In a meter box, thick cables are laid into open cradles from the front. A sliding piece then closes each cradle and carries the screw that clamps the cable. Depths are from the inner edges of the cradle's two lips.

- The lips are 18 mm apart and 4.5 high towards the front. Their undersides slope 1 in 4, so that the groove is deeper at its outer sides.
- The groove behind them is 22.8 wide, and its floor is 9.9 back.
- The piece slides in lengthwise and rests on a pin or, in one place, on a second such piece. From there the lips run on for at least 19. To come out forward, it has 21.2 of free length beyond the cradle.
- The clamp screw is M14 x 2, tightened to 17 N·m.
- The meter's base is 13 in front of the lips' front faces.
- Eight cradles a box, 20,000 boxes a year; the piece is removed and refitted by hand.

Tightening to 17 N·m pushes this nut against the lips with about 17 / (0.2 x 0.014) = 6.1 kN. Its section is the same from end to end, so it is sawn from a 6061-T6 extrusion, tapped and tinned.

The body is 22 mm wide and the neck between the lips 17.2, which leaves 0.4 of play on each side for sliding by hand. Its ledges overlap the lips by 2 a side. At 19 long they bear on 2 x 2 x 19 = 76 mm², so the pressure is 6,070 / 76 = 80 MPa, modest for this alloy.

The ledges slope 1 in 4 like the lips. Under load the two hook together, and the lips can't spread.

A length of 19 uses all the lip above the pin and still comes out through the 21.2 gap. The nut is 14 thick, which gives the M14 screw seven turns and brings its front level with the lips.

The part in OpenSCAD (millimetres):

```openscad
// Slide nut. X runs along the cradle, z to the front from the nut's back;
// clamped, the inner edges of the lips are at z = NUT_LEDGE.

$fn = 96;

CRADLE_R = 9;
NUT_L = 19;
NUT_W = 22;
NUT_T = 14;
NUT_LEDGE = 9.5;
NUT_HOOK = 0.25;
NUT_PLAY = 0.4;
CLAMP_D = 14;

eps = 0.01;

function symmetric(half) = concat(
    [for (i = [len(half) - 1 : -1 : 0]) [-half[i][0], half[i][1]]],
    half
);

module nut_section() {
    neck = CRADLE_R - NUT_PLAY;
    polygon(symmetric([
        [NUT_W / 2, 0],
        [NUT_W / 2, NUT_LEDGE + NUT_HOOK * (NUT_W / 2 - CRADLE_R)],
        [neck, NUT_LEDGE - NUT_HOOK * NUT_PLAY],
        [neck, NUT_T]
    ]));
}

module nut() {
    difference() {
        rotate([90, 0, 90])
            linear_extrude(height = NUT_L, center = true)
                nut_section();
        translate([0, 0, -eps])
            cylinder(h = NUT_T + 2 * eps, d = CLAMP_D);
    }
}

nut();
```
